An artificial finger ends in a removable cap that hides the end of its closing line. The link below it is 16.5 mm across at the seam, with a bore 13.2 mm wide and 5.4 mm deep. Measured from the seam's middle, the line's anchor screw stands 1.8 mm off centre; its hexagon head, 5.5 mm across flats, rises to 5.6 mm at its highest setting, with a knot on top. The finger should end 18.5 mm above the seam. The clinic takes the cap off to reset the line and should be able to refit it without lining it up. It is pushed with 25 N at its tip, indoors and dry, and one is needed a year.

Refitting without alignment means that everything inside must be round. The screw head's corners reach 1.8 + 3.2 = 5.0 mm from the centre, so a cavity 10.4 mm across clears them at any angle. It runs straight to 6 mm above the seam, past the highest head, then narrows as a cone to 11.5 mm, which leaves room for the knot.

The spigot is 12.9 mm across, which leaves 0.15 mm all round for contact glue that lets the cap twist off. It is 5 mm long and stops 0.4 mm short of the bore's floor, so the seam closes. Its wall is 1.25 mm. The push bends it with 25 N × 18.5 mm on 122 mm³, about 4 MPa, which printed PLA bears in any direction. The outside is a smooth crown that starts at the link's 16.5 mm.

CAD program (CadQuery, mm):

```python
"""Ring tip. Of the finger's sizes only seam, spigot and tip shape it; the others belong to the links and hinges below."""

import cadquery as cq

RING = dict(
    x=-18.5,  # of the base hinge
    y=12,
    yaw=4,  # the fingers fan out as they curl, the ring finger toward the thumb
    side=1,  # its free side along x, from which its pins are driven
    proximal=43,  # pin to pin
    neck=8,  # top of the barrel to the middle pin
    scoop=4.5,  # how far the barrel's top falls toward the palm
    hollow=True,  # the barrel is open at its top
    middle=31,  # pin to seam
    seam=16.5,  # diameter
    spigot=5,  # of the tip cap, down from the seam; it ends above the bore's floor
    tip=18.5,
    base_angle=3,  # flexion as drawn
    middle_angle=39,
)
TIP_BORE = 13.2
GLUE_GAP = 0.15
TIP_ROOM = (10.4, 6, 11.5)  # in the cap, over the anchor screw and its knot: diameter, height and apex
finger = RING

r, spigot, low, (room, high, apex) = finger["seam"] / 2, TIP_BORE / 2 - GLUE_GAP, -finger["spigot"], TIP_ROOM
tip = finger["tip"]
cap = (
    cq.Workplane("XZ")
    .moveTo(r, 0)
    .spline(
        [(0.84 * r, 0.5 * tip), (0.5 * r, 0.88 * tip), (0, tip)],
        tangents=[(-0.1, 1), (-1, 0)],
        includeCurrent=True,
    )
    .lineTo(0, apex)
    .lineTo(room / 2, high)
    .lineTo(room / 2, low)
    .lineTo(spigot - 0.3, low)
    .lineTo(spigot, low + 0.5)
    .lineTo(spigot, 0)
    .close()
    .revolve(360, (0, 0, 0), (0, 1, 0))
)

result = cap
```
